- A visible cover for the power button and charging socket at the back of a round robot base; 100 a year.
- Datum: the robot's axis, the floor, and the panel's centre line at the rear.
- It lies on a frame whose conical face has a radius of 215 mm at 60 mm height and leans out 4 mm in 50. The surrounding skin stands 3 mm above that face.
- Opening in the skin: 143 mm wide, from 42 to 78 mm height.
- Frame screws: 2.9 mm thread-forming, 16 degrees to each side, at 60 mm height.
- Button, 36.6 mm left of centre seen from behind: 10 mm plunger, ending 3 mm above its seat at 214.9 mm radius; collar 14 mm across, 1.5 mm high.
- Socket, 16.5 mm left: collar 10 mm across, 2 mm high, on the same radius. A 5.5 mm plug barrel must go fully home.
- Pressed by fingers, indoors.

A flat plate would rock on the conical frame, so the panel is a piece of the same cone, 2.7 mm thick. Its face then lies 0.3 mm below the surrounding skin. At 137 x 31 mm with 2.5 mm corners, it leaves an even gap of 2.5 to 3 mm in the opening, which hides small errors of position.

The collars of button and socket stand above the frame, so the back has pockets of 14.8 and 10.8 mm for them. In front of the button a 12.5 mm hole lets the plunger end just proud of the face. In front of the socket only about 0.8 mm of skin is left round a 6.4 mm hole, because every extra millimetre would keep the plug from going home.

The screws pass 3.2 mm holes with 6 mm counterbores. A curved plate with pockets on both sides would need a mould or two milling set-ups. At 100 a year I print it in nylon powder and paint it.

The model, in FreeCAD:

```python
"""Control panel."""

import math
import FreeCAD as App
import Part
from FreeCAD import Vector

DOME_R = 220
SHELL_T = 3
SEAM_Z = 85
SKIRT_Z = 35
SKIRT_LOW_R = 216
SKIRT_LEAN = math.degrees(math.atan2(DOME_R - SKIRT_LOW_R, SEAM_Z - SKIRT_Z))
PANEL_W, PANEL_H, PANEL_Z, PANEL_SCREW_ANGLE = 137, 31, 60, 16
BUTTON_ANGLE, JACK_ANGLE, PANEL_PAD_R = 170.2, 175.6, 214.9
PILOT_CLEAR_D = 3.2


def radial(angle, r, z, lean=0):
    """A place on the skirt whose z points outward."""
    turn = App.Placement(Vector(0, 0, 0), App.Rotation(Vector(0, 0, 1), angle))
    return turn * App.Placement(Vector(0, -r, z), App.Rotation(Vector(1, 0, 0), 90 + lean))


def skirt_r(z):
    return SKIRT_LOW_R + (z - SKIRT_Z) * math.tan(math.radians(SKIRT_LEAN))


def disc(d, z0, z1, on):
    return Part.makeCylinder(d / 2, z1 - z0, Vector(0, 0, z0)).transformed(on.toMatrix())


def skirt_layer(deep0, deep1):
    """A conical layer between two depths under the skirt's face."""
    outer, inner = (
        Part.makeCone(SKIRT_LOW_R - deep, DOME_R - deep, SEAM_Z - SKIRT_Z, Vector(0, 0, SKIRT_Z))
        for deep in (deep0, deep1)
    )
    return outer.cut(inner)


PANEL_SCREWS = [radial(180 + side * PANEL_SCREW_ANGLE, skirt_r(PANEL_Z) - 1.5, PANEL_Z) for side in (-1, 1)]
AT_BUTTON, AT_JACK = (radial(angle, PANEL_PAD_R, PANEL_Z, SKIRT_LEAN) for angle in (BUTTON_ANGLE, JACK_ANGLE))

outline = Part.makeBox(PANEL_W, DOME_R + 1, PANEL_H, Vector(-PANEL_W / 2, 0, PANEL_Z - PANEL_H / 2))
outline = outline.makeFillet(2.5, [e for e in outline.Edges if abs(e.Length - (DOME_R + 1)) < 0.01])

panel = skirt_layer(0.3, SHELL_T).common(outline)
for place in PANEL_SCREWS:
    panel = panel.cut(disc(PILOT_CLEAR_D, -3, 3, place))
    panel = panel.cut(disc(6, 0, 3, place))
panel = panel.cut(disc(12.5, 0, 8, AT_BUTTON))  # the plunger stands just proud of the face
panel = panel.cut(disc(14.8, -1, 1.5, AT_BUTTON))
panel = panel.cut(disc(6.4, 0, 8, AT_JACK))  # passes the barrel of a 5.5 x 2.1 plug, which goes home in the socket behind a thin skin
panel = panel.cut(disc(10.8, -1, 2, AT_JACK))

result = panel
Part.show(result)
```
